A small touchscreen sits in the side of a vehicle only 250 mm high, and is read by people standing next to it. This piece holds the screen and forms the back and the ceiling of its recess.

- Wall: 2 mm thick, with an opening 184 mm wide, from 109 to 231 mm above the floor.
- Separate cheeks close the recess's two sides.
- Screen: frame 143 × 90 mm, 6 mm thick with its gasket, front edges chamfered by 1 mm; body behind it 131 × 78 mm and 30 mm deep. Four clamps pull the frame against its support from behind.
- The screen should face slightly upward. Nothing may stand out beyond the wall, since racks pass close by.
- The piece may reach 45 mm inward from the wall's outer face.
- Quantity: 300 a year.

Leaning the screen back turns it towards a standing reader and also sinks it into the wall. At 12° the lower edge of the frame ends 0.7 mm inside the wall's outer face; at 10° it would stand 0.1 mm proud.

I cut the panel from 2 mm DC01 and fold it once. The back starts at the wall's inner face, 106 mm up and so 3 mm below the opening, and leans inward to 231 mm. There the sheet folds over to form the ceiling, 26.6 mm deep. One fold leaves no seam between back and ceiling. The ceiling's front edge still butts against the wall's inner face, at the top of the opening; it is welded there along its whole length, so that no water or dust comes in. The deepest point is about 30 mm from the wall's outer face.

The cut-out is 132 × 79 mm, 0.5 mm a side more than the screen's body. The frame covers its edge by 5.5 mm all round, which gives a gasket a flat seat.

The model, in build123d:

```python
"""Screen panel. The leaning back and the roof of the screen's recess.

z counts up from the floor. The wall's outer face lies at y = -350, with the vehicle's inside toward +y; the recess's middle is at x = 160.
"""

import math
from build123d import *

SKIN = 2
WIDTH = 700
SIDE = WIDTH / 2
RECESS_X, RECESS_WIDTH, RECESS_BOTTOM, RECESS_TOP, RECESS_LEAN = 160, 184, 109, 231, 12
RECESS_FOOT = RECESS_BOTTOM - 3
SCREEN_BODY = (131, 78, 30)
SCREEN_UP = 66
Z = Vector(0, 0, 1)


def bent_section(corners, thickness, radius=None):
    """A folded strip, bent at radius or at one thickness; the metal lies to the left of the line through corners."""
    radius = radius or thickness
    near = [Vector(*corner) for corner in corners]
    ways = [(b - a).normalized() for a, b in zip(near, near[1:])]
    lefts = [Z.cross(way) for way in ways]
    mitres = [lefts[0], *((a + b) / (1 + a.dot(b)) for a, b in zip(lefts, lefts[1:])), lefts[-1]]
    far = [point + mitre * thickness for point, mitre in zip(near, mitres)]
    with BuildSketch() as section:
        Polygon(*near, *reversed(far), align=None)
        for k in range(1, len(near) - 1):
            outer, inner = (near[k], far[k]) if ways[k - 1].cross(ways[k]).Z > 0 else (far[k], near[k])
            fillet(section.vertices().sort_by_distance(outer)[0], radius + thickness)
            fillet(section.vertices().sort_by_distance(inner)[0], radius)
    return section.sketch


SCREEN_SEAT = Pos(RECESS_X, -SIDE + SKIN, RECESS_FOOT) * Rot(90 - RECESS_LEAN, 0, 0) * Pos(0, SCREEN_UP)


def recess_depth(z):
    return (z - RECESS_FOOT) * math.tan(math.radians(RECESS_LEAN))


inside = SKIN - SIDE
corners = [(inside, RECESS_TOP), (inside + recess_depth(RECESS_TOP), RECESS_TOP), (inside, RECESS_FOOT)]
with BuildPart() as panel:
    extrude(Plane.YZ.offset(RECESS_X) * bent_section(corners, SKIN), RECESS_WIDTH / 2, both=True)
    with BuildSketch(Plane(SCREEN_SEAT)):
        Rectangle(SCREEN_BODY[0] + 1, SCREEN_BODY[1] + 1)
    extrude(amount=-SKIN, mode=Mode.SUBTRACT)

result = panel.part
```
